On an ampoule lift, this piece joins the guide block on a vertical rail to the shelf that the ball screw drives. Sizes are from the block's middle.
- Back: the block's flange is 63 mm wide, with four M6 threads, 40 mm apart in height and 53 mm across.
- Front: the end of an aluminium shelf, 120 mm wide and 20 mm high, its middle 4 mm up. The joint needs four M8 cap screws, 30 and 48 mm to either side, and two 5 mm dowels, 12 mm to either side. The dowels stand 7 mm out of the shelf.
- Limit switches: at the ends of travel this piece presses a roller, 57 mm to one side. The rollers are set for edges 38 mm above and below the middle.
- In a jam the shelf tips with 260 N m.
- One per lift, 12 a year.

I mill a plain plate from 6061-T6, 120 × 76 × 15 mm. The width matches the shelf and reaches past the rollers at 57 mm. The height puts the edges 38 mm up and down, so they work the switches without an extra cam.

The shelf covers the front, so its M8 screws come from the back. The inner pair lies over the block's flange, so its heads must be sunk, and I treat the outer pair alike. The 15 mm holes are 8.5 mm deep and leave the heads 0.5 mm below the face that seats on the block. Under them 6.5 mm of plate remain. The shelf has to go on first.

In a jam each row of block screws bears 260 N m / 40 mm = 6.5 kN. The plate is weakest along the sunk holes and the dowel holes, 24 mm above the lower row, where 50 mm of full thickness remain. Without any help from the shelf it bends there with 6.5 kN × 24 mm / 1,875 mm³ = 83 MPa. The alloy yields at about 240 MPa.

The dowel holes are reamed to 5.03 mm for a slip fit, in the same set-up as the screw holes.

The model, in OpenSCAD:

```openscad
// Carriage plate, lying on its back: x points up the lift, and z = 0 is the face that seats on the block.

$fn = 96;

// holes for screws
CLEAR_M6 = 6.6;
CLEAR_M8 = 9;
DOWEL_SLIP = 5.03;
BLOCK_HOLES = [40, 53];
CARRIAGE_Z = 251;
CARRIAGE_W = 120;
CARRIAGE_H = 76;
CARRIAGE_T = 15;
SHELF_Z = 245;
SHELF_T = 20;
SHELF_SCREW_YS = [30, 48];
SHELF_SINK = 15;
SHELF_SINK_L = 8.5;
SHELF_DOWEL_Y = 12;
BOTH = [-1, 1];

SHELF_X = SHELF_Z + SHELF_T / 2 - CARRIAGE_Z;  // the shelf's middle, up the plate
eps = 0.01;

module drill(d) {
    translate([0, 0, -eps])
        cylinder(d = d, h = CARRIAGE_T + 2 * eps);
}

module shelf_screw() {
    drill(CLEAR_M8);
    translate([0, 0, -eps])
        cylinder(d = SHELF_SINK, h = SHELF_SINK_L + eps);
}

difference() {
    translate([-CARRIAGE_H / 2, -CARRIAGE_W / 2, 0])
        cube([CARRIAGE_H, CARRIAGE_W, CARRIAGE_T]);

    // block screws
    for (a = BOTH, b = BOTH)
        translate([a * BLOCK_HOLES[0] / 2, b * BLOCK_HOLES[1] / 2, 0])
            drill(CLEAR_M6);

    // shelf screws, their heads sunk in the back
    for (s = BOTH, y = SHELF_SCREW_YS)
        translate([SHELF_X, s * y, 0])
            shelf_screw();

    // shelf dowels
    for (s = BOTH)
        translate([SHELF_X, s * SHELF_DOWEL_Y, 0])
            drill(DOWEL_SLIP);
}
```
